Three toothed pulleys in a robot's belt drives must be kept from sliding off their 14 mm shafts, each of which ends 1 mm inside the pulley's outer face and has an M4 thread in its centre. Two are motor pulleys, 41.3 mm across the teeth, where a 6 mm belt must also be stopped from walking off the outer side; the third is 54.6 mm across and needs no belt guide there. Above the pulley face only 6 mm is free for part and screw head together. That makes 4,500 a year, running in dry air at up to 3,000 rpm.

One screw and one plain disc do both jobs. Because each shaft stops 1 mm short, the disc bears on the pulley and presses it home instead of bottoming on the shaft. That holds only if the screw is tightened gently, since the disc spans the 14 mm bore: at 200 MPa it yields right through under about 2.4 kN, and the usual 3 N m for an M4 gives about 3.7 kN and would dish it toward the shaft. I tighten to 1 N m, about 1.2 kN, with thread locker.

At 46 mm across, it stands 2.4 mm beyond the teeth of the motor pulleys and so forms their outer belt flange. On the larger pulley the same disc stays inside the teeth and only retains, which lets one part serve all three places. As a separate flange it also comes off when a pulley has to be changed.

The sheet is 1.5 mm thick. With a low M4 button head of 2.2 mm, the stack is 3.7 mm high and fits the 6 mm space. The hole is 4.5 mm. I cut the disc by laser from DC01, tumble it so that no burr touches the belt, and zinc plate it.

The model, in CadQuery:

```python
"""Pulley keeper."""

import cadquery as cq

CLEARANCE = {3: 3.4, 4: 4.5, 5: 5.5, 6: 6.6, 8: 9, 10: 11, 16: 18}
KEEPER_D, KEEPER_THICKNESS = 46, 1.5

result = (
    cq.Workplane("XY")
    .circle(KEEPER_D / 2)
    .circle(CLEARANCE[4] / 2)
    .extrude(KEEPER_THICKNESS)
)
```
